- Needed: 400,000 a year, four to each drone, all alike.
- Purpose: spreads the light of two small lamps through the side of a hollow arm.
- Datum: middle of the opening's lower edge, on the arm's outer face.
- The opening is a notch in a 1.1 mm wall: 20.8 mm wide at the bottom, 19.4 mm at 4.4 mm height, upper corners rounded 1.5 mm. It is open below.
- The arm's cover goes on last, from below. Behind the wall its upper face lies at 1.1 mm height, and its edge stands 1.25 mm behind the arm's outer face.
- Behind the wall there is room 22.5 mm wide, up to 5.15 mm height. The light board's middle plane is 5.4 mm behind the outer face. The board is 0.8 mm thick, and its two lamps sit 10 mm apart on the side toward the window.
- The outside should be flush. The window must stay in without a separate operation, and must not be pushed in or pulled out.

The cover can do the fastening. I give the window a pane that fills the notch and a larger flange behind the wall, standing on the cover. Once the cover is on, the window can't drop, and the flange can't pass outward through the notch. The pane reaches down past the flange, where the cover's edge stops it from being pushed in.

The pane tapers from 20.6 to 19.2 mm and is 4.3 mm high, about 0.1 mm clear of the notch at the top and sides. It is 1.15 mm deep, so the flange just clears the wall's inner face. The flange is 22.2 × 3.9 × 1 mm and overlaps the notch at both ends and along the top. Milky polycarbonate softens the two lamps, but they still show as two bright spots: they are 10 mm apart and less than 3 mm behind the flange, so midway between them the window gets only about an eighth of the light that it gets in front of each. An even bar would take a row of lamps about 3 mm apart.

It is injection moulded, with the mould parting between pane and flange and the gate on the flange's end, where it is hidden. The shape is symmetrical, so one mould serves all four arms.

The part in build123d (millimetres):

```python
"""Arm window. From the brief's datum, y is height and z points out of the arm."""

import math
from build123d import *

WALL = 1.1
DRAFT = 0.7
WINDOW_L = 20.6
WINDOW_H = 4.3
WINDOW_R = 1.5
FLANGE_L, FLANGE_H, FLANGE_T = WINDOW_L + 1.6, 3.9, 1  # the window's, behind the wall


def tan(degrees):
    return math.tan(math.radians(degrees))


def both(half):
    """A whole outline from its half at positive x."""
    return [*half, *[(-x, *rest) for x, *rest in reversed(half)]]


def outline(points, z=0, inset=0):
    """A closed wire through anticlockwise corners (x, y, radius), moved inward by inset."""
    corners = [Vector(p[0], p[1], z) for p in points]
    runs = []
    for k, corner in enumerate(corners):
        come, go = (corner - corners[k - 1]).normalized(), (corners[(k + 1) % len(corners)] - corner).normalized()
        corner += Vector(0, 0, 1).cross(come + go) * (inset / (1 + come.dot(go)))
        turn = math.atan2(come.cross(go).Z, come.dot(go))
        if len(points[k]) < 3 or not points[k][2]:
            runs.append([corner])
            continue
        radius = max(points[k][2] - inset * math.copysign(1, turn), 0.25)
        reach = radius * math.tan(abs(turn) / 2)
        runs.append([corner - come * reach, corner + (go - come).normalized() * (radius / math.cos(turn / 2) - radius), corner + go * reach])
    edges = []
    for run, following in zip(runs, runs[1:] + runs[:1]):
        if len(run) == 3:
            edges.append(Edge.make_three_point_arc(*run))
        edges.append(Edge.make_line(run[-1], following[0]))
    return Wire(edges)


def ruled(wires):
    return Solid.make_loft(list(wires), ruled=True)


def prism(points, root, tip, draft=DRAFT, inset=0):
    """An outline that has its size at the tip and grows toward the root."""
    return ruled([outline(points, root, inset - abs(tip - root) * tan(draft)), outline(points, tip, inset)])


WINDOW = [(WINDOW_L / 2, 0), (WINDOW_L / 2 - 0.7, WINDOW_H, WINDOW_R)]

with BuildPart() as window:
    add(prism(both(WINDOW), -WALL - 0.05, 0, 0))
    with BuildSketch(Plane.XY.offset(-WALL - 0.05)):  # the flange stands on the cover, behind the wall
        with Locations((0, WALL + 0.05)):
            RectangleRounded(FLANGE_L, FLANGE_H, WINDOW_R, align=(Align.CENTER, Align.MIN))
    extrude(amount=-FLANGE_T)

result = window.part
```
